An overhead trolley runs between two beams and must be stopped at the rear end of its travel if the drive overruns. Each side needs something to hold a rubber buffer.

- The beam is a 100 mm square tube with a 4 mm wall and corners rounded to 8 mm. The buffer's axis runs along the travel, 47 mm from the beam's inner face and 30 mm above the beam's middle.
- The buffer is 40 mm across and has an M8 stud 20 mm long.
- The trolley and its load, 305 kg at 0.41 m/s, hit two buffers. With the motor still pushing, allow 4 kN on each, along the buffer's axis.
- The guide rail's seat ends 5 mm before the buffer's mounting face, and its top lies 25 mm below the buffer's axis.
- Twenty a year, in a dry hall.

At twenty a year a piece of bar is enough: 40 x 30 mm S235 flat, sawn to 70 mm, drilled and tapped, and welded to the beam by its end.

The 30 mm side lies along the travel, because that is the way the lug bends. At the beam, 4 kN x 47 mm = 188 N m on a section modulus of 40 x 30² / 6 = 6,000 mm³ gives 31 N/mm² in the lug. The beam's wall is the weaker place. The lug's end touches it over 32 mm of its height, up to the rounded corner, and by the yield-line formula for a stub on a square tube the wall bears 235 x 4² x 30 x 4.53 = 510 N m, 2.7 times the load. So the lug needs no gusset. The same 30 mm takes the whole 20 mm stud.

The lug is 40 mm high, as much as the buffer is wide, and reaches 23 mm past the buffer's axis, so the rubber is backed over its full face. Its top is then level with the beam's, and the weld along it fills the gap at the rounded corner.

The part in build123d (millimetres):

```python
"""Stop lug. x = 0 lies on the beam's inner face, y runs along the travel, and z = 0 is the buffer's axis, 30 above the beam's middle."""

from collections import namedtuple
from build123d import *

Y = Vector(0, 1, 0)
Tube = namedtuple("Tube", "wide high wall")
Bar = namedtuple("Bar", "long wide thick")
POST = Tube(100, 100, 4)
POST_X = 1450
BEAM_X = POST_X - POST.wide / 2
BUFFER_X = 1353
STOP_LUG = Bar(70, 40, 30)


def drill(d, points, way, depth, mode=Mode.SUBTRACT):
    """Holes that start at the points and run along way."""
    with Locations(*[Plane(p, z_dir=way).location for p in points]):
        Cylinder(d / 2, depth, align=(Align.CENTER, Align.CENTER, Align.MIN), mode=mode)


def block(xs, ys, zs, mode=Mode.ADD):
    with Locations((sum(xs) / 2, sum(ys) / 2, sum(zs) / 2)):
        Box(xs[1] - xs[0], ys[1] - ys[0], zs[1] - zs[0], mode=mode)


def about(size, middle=0):
    return middle - size / 2, middle + size / 2


root = 0

with BuildPart() as lug:
    block((-root, STOP_LUG.long), about(STOP_LUG.thick), about(STOP_LUG.wide))
    drill(8, [(BEAM_X - BUFFER_X, -STOP_LUG.thick / 2, 0)], Y, STOP_LUG.thick)

result = lug.part
```
